This is the foot of a bench robot arm, and it houses the lowest drive. Measure from the centre of its mounting face, z up and y to the rear. The bench has M8 threads on a 236 mm square and 6 mm dowels at x = ±121. A 210 mm square plate lies on top at z = 203, held by M8 at (±88, ±88) and M5 at (±63, -96), with 6 mm dowels at (94, 72) and (-72, -94). Its 60 mm square motor hangs at y = -64 down to z = 17. A 172 x 150 mm connector plate closes the rear at y = 111, centred at z = 100, with M4 at x = ±79, z = 42 and 158. A 228 mm square sheet, 2 mm thick, closes the bottom, held by M4 at (±107, ±70). The earth lead ends on an M4 screw at (-27, 96, 46), put in from the rear. Under the top plate, at y = 80, a block 48 mm long, 28.6 mm wide and 28.8 mm high slides along x between two springs, 25 x 50 mm, which push outward with up to 16 kN. A crash tips the base with 3 kN m. We need 500 a year.

The base has to be a stiff box, open above and below, with seats on three faces. At 500 a year that is a sand casting in A356 on one core, treated to T6, then milled where other pieces land.

The walls are 6 mm with 1° of draft. The foot spreads to 260 mm square and 14 mm thick, so that the bench screws stand outside the walls. Each 3 kN m tip then puts about 3000/(2·0.236) = 6.4 kN on a screw. Gussets 14 mm thick fill the upper corners and take the top plate's M8 threads, while the middle stays open for the drive.

The sliding block runs in a milled way, 147 mm long and 29 mm deep, in a ledge cast to the rear wall. Its square section leaves the round springs room to bulge. The 9.5 mm end walls see 16000/29² = 19 MPa, which bends them at about 19·29²/(2·9.5²) = 89 MPa, and A356 yields at about 165 MPa after T6.

The model, in CadQuery:

```python
"""Base."""

import math
import cadquery as cq

DRAFT = 1
SLOPE = math.tan(math.radians(DRAFT))
BASE_SIDE = 210
BASE_CORNER = 9
BASE_WALL = 6
FOOT_SIDE, FOOT_THICK, FOOT_BOLT = 260, 14, 118
LID_SEAT, LID_BOLT, LID_DOWEL, GUSSET_THICK, GUSSET_LEG = 203, 88, 72, 14, 46
FLOOR_SIDE = 228
FLOOR_SEAT = 5
FLOOR_BOLT = 107
PANEL_FACE = 111
PANEL_STOCK = 5
PANEL_MID = 100
PANEL, PANEL_WINDOW, PANEL_BOLT = (172, 150), (146, 124), (79, 58)
FRAME_EARTH = (-27, 96, 46)
STOP_RADIUS = 80
DOG_LONG = 48
DOG_BUFFER, DOG_PRELOAD, DOG_WAY, DOG_LEDGE = (25, 50), 0.5, 29, (83, 59, 168)  # the ledge's half length, front and underside
PITCH = {2: 0.4, 3: 0.5, 4: 0.7, 5: 0.8, 6: 1, 8: 1.25, 10: 1, 12: 1}  # M10 and M12 are fine threads
CLEAR = {2: 2.4, 3: 3.4, 4: 4.5, 5: 5.5, 6: 6.6, 8: 9}


def drill(plane, origin, spots, d, depth):
    """Round cutters of one size, from their mouths along the plane's normal."""
    return cq.Workplane(plane, origin=origin).pushPoints(spots).circle(d / 2).extrude(depth)


def corners(a, b, centre=(0, 0)):
    return [(centre[0] + i * a, centre[1] + k * b) for i, k in ((1, 1), (-1, 1), (-1, -1), (1, -1))]


def panel(wide, high, radius):
    return cq.Sketch().rect(wide, high).vertices().fillet(radius)


def chamfered_square(across, corner, radius):
    return cq.Sketch().rect(across, across).vertices().chamfer(corner).reset().vertices().fillet(radius)


LID_SCREWS, LID_DOWELS = corners(LID_BOLT, LID_BOLT), [(94, LID_DOWEL), (-LID_DOWEL, -94)]
LID_FRONT_SCREWS = [(k * 63, -96) for k in (-1, 1)]
FLOOR_SCREWS = corners(FLOOR_BOLT, 70)
PANEL_SCREWS = corners(*PANEL_BOLT, (0, PANEL_MID))
BASE_FOOT = BASE_SIDE + 2 * SLOPE * LID_SEAT


def base_outside():
    """The base as cast before its core, with stock on its connector pad."""
    body = (
        cq.Workplane()
        .placeSketch(panel(BASE_FOOT, BASE_FOOT, BASE_CORNER + SLOPE * LID_SEAT))
        .extrude(LID_SEAT, taper=DRAFT)
    )
    back, front = 90, PANEL_FACE + PANEL_STOCK
    pad = (
        cq.Workplane(origin=(0, (back + front) / 2, 0))
        .placeSketch(cq.Sketch().rect(2 * 92, front - back).vertices(">Y").fillet(3))
        .extrude(PANEL_MID + PANEL[1] / 2 + 2, taper=DRAFT)
    )
    foot = cq.Workplane().placeSketch(panel(FOOT_SIDE, FOOT_SIDE, 12)).extrude(FOOT_THICK, taper=DRAFT)
    return (
        body.union(pad)
        .union(foot)
        .edges(
            cq.selectors.BoxSelector(
                (-FOOT_BOLT, -FOOT_BOLT, FOOT_THICK - 0.1), (FOOT_BOLT, FOOT_BOLT, FOOT_THICK + 0.1)
            )
        )
        .fillet(3)
    )


def base_room():
    """The hollow, with a gusset across each corner of its mouth, a ledge for the sliding block and a boss for the earth screw."""
    room = (
        cq.Workplane()
        .placeSketch(panel(BASE_FOOT - 2 * BASE_WALL, BASE_FOOT - 2 * BASE_WALL, 8))
        .extrude(LID_SEAT - GUSSET_THICK, taper=DRAFT)
    )
    mouth = (
        cq.Workplane(origin=(0, 0, LID_SEAT - GUSSET_THICK - 1))
        .placeSketch(chamfered_square(BASE_SIDE - 2 * BASE_WALL, GUSSET_LEG, 8))
        .extrude(GUSSET_THICK + 1, taper=DRAFT)
    )
    half, front, under = DOG_LEDGE
    ledge = (
        cq.Workplane(origin=(0, front + 30, under))
        .placeSketch(panel(2 * half, 60, 8))
        .extrude(LID_SEAT - under)
    )
    boss = (
        cq.Workplane("XZ", origin=(FRAME_EARTH[0], PANEL_FACE, FRAME_EARTH[2] - 6))
        .placeSketch(panel(16, 28, 7))
        .extrude(PANEL_FACE - (FRAME_EARTH[1] - 11))
    )
    return room.union(mouth).cut(ledge).cut(boss)


def dog_way():
    """Square in section, so that the round springs have room to bulge."""
    return (
        cq.Workplane(origin=(0, STOP_RADIUS, LID_SEAT))
        .placeSketch(panel(DOG_LONG + 2 * (DOG_BUFFER[1] - DOG_PRELOAD), DOG_WAY, 4.5))
        .extrude(-DOG_WAY)
    )


floor_recess = cq.Workplane().placeSketch(panel(FLOOR_SIDE + 1, FLOOR_SIDE + 1, 14)).extrude(FLOOR_SEAT)

panel_low = PANEL_MID - PANEL[1] / 2 - 2
panel_seat = cq.Workplane(origin=(0, PANEL_FACE, panel_low)).box(
    200, 140 - PANEL_FACE, LID_SEAT - panel_low, centered=(True, False, False)
)
panel_window = (
    cq.Workplane("XZ", origin=(0, PANEL_FACE, PANEL_MID))
    .placeSketch(panel(*PANEL_WINDOW, 10))
    .extrude(PANEL_FACE - FRAME_EARTH[1])
)

part = (
    base_outside()
    .cut(base_room())
    .cut(floor_recess)
    .cut(panel_seat)
    .cut(panel_window)
    .cut(dog_way())
)

# A tapped hole has the thread's major diameter; a blind one goes on at its core diameter
lid_seat, floor_seat, panel_face = (0, 0, LID_SEAT), (0, 0, FLOOR_SEAT), (0, PANEL_FACE, 0)
core, run_out = round((4 - PITCH[4]) * 20) / 20, 2 * PITCH[4]

part = (
    part.cut(drill("XY", lid_seat, LID_SCREWS, 8, -GUSSET_THICK))
    .cut(drill("XY", lid_seat, LID_FRONT_SCREWS, 5, -GUSSET_THICK))
    .cut(drill("XY", lid_seat, LID_DOWELS, 6, -8))
    .cut(drill("XY", lid_seat, LID_DOWELS, 6 - 0.2, -(8 + 1)))
    .cut(drill("XY", (0, 0, 0), corners(FOOT_BOLT, FOOT_BOLT), CLEAR[8], FOOT_THICK))
    .cut(drill("XY", (0, 0, 0), [(-121, 0), (121, 0)], 6, FOOT_THICK))
    .cut(drill("XY", floor_seat, FLOOR_SCREWS, 4, 7))
    .cut(drill("XY", floor_seat, FLOOR_SCREWS, core, 7 + run_out))
    .cut(drill("XZ", panel_face, PANEL_SCREWS, 4, 12))
    .cut(drill("XZ", FRAME_EARTH, [(0, 0)], 4, 6))
    .cut(drill("XZ", FRAME_EARTH, [(0, 0)], core, 6 + run_out))
)

result = part
```
